Operators slide the front door of our grinder sideways with one hand, often in wet work gloves. Design the handle for it; we need 40 a year, one to a machine.

The door is a flat, upright steel sheet, 3 mm thick, that runs on two rollers 45 and 440 mm from its left edge. The handle goes on the front face, upright, 235 mm from that edge and about 1,075 mm above the floor. The back of the sheet should stay free.

Sliding takes about 20 N. Allow 200 N sideways on the grip for a door that is jammed with grit.

A gloved hand has to close round the grip, so the rod's middle stands 48 mm off the door, which leaves 42 mm behind a 12 mm rod. The legs are 150 mm apart between centres, with 138 mm clear between them for the hand.

One piece of bright S235 rod is bent twice, to 34 mm at its centre line. That leaves 82 mm of straight grip, and no corners to catch a glove. Both ends are cut square and welded to the door's face, so no screws come through to the back.

The door moves sideways, so the pull bends the legs where they meet the sheet. Each takes half: 100 N x 48 mm / 170 mm³ = 28 N/mm², far below the steel's 235. An 8 mm rod would hold too, so the hand decides the thickness, not strength. Bending needs only a simple former, which suits 40 a year, and the rod is polished.

The model, in OpenSCAD:

```openscad
// Door handle.

$fn = 96;

HANDLE_D = 12;
HANDLE_REACH = 48;   // door to the axis of the grip
HANDLE_SPAN = 150;   // between the axes of the two legs
HANDLE_BEND = 34;    // bend radius at the rod's axis

eps = 0.01;

// One leg and its bend, in the XY plane, with the leg's end at the origin.
module leg() {
    straight = HANDLE_REACH - HANDLE_BEND;
    rotate([0, -90, 0])
        cylinder(d = HANDLE_D, h = straight + eps);
    translate([-straight, HANDLE_BEND, 0])
        rotate([0, 0, 180])
            rotate_extrude(angle = 90)
                translate([HANDLE_BEND, 0])
                    circle(d = HANDLE_D);
}

module grip() {
    translate([-HANDLE_REACH, HANDLE_BEND - eps, 0])
        rotate([-90, 0, 0])
            cylinder(d = HANDLE_D, h = HANDLE_SPAN - 2 * HANDLE_BEND + 2 * eps);
}

module handle() {
    leg();
    grip();
    translate([0, HANDLE_SPAN, 0])
        mirror([0, 1, 0])
            leg();
}

rotate([90, 0, 90])
    handle();
```
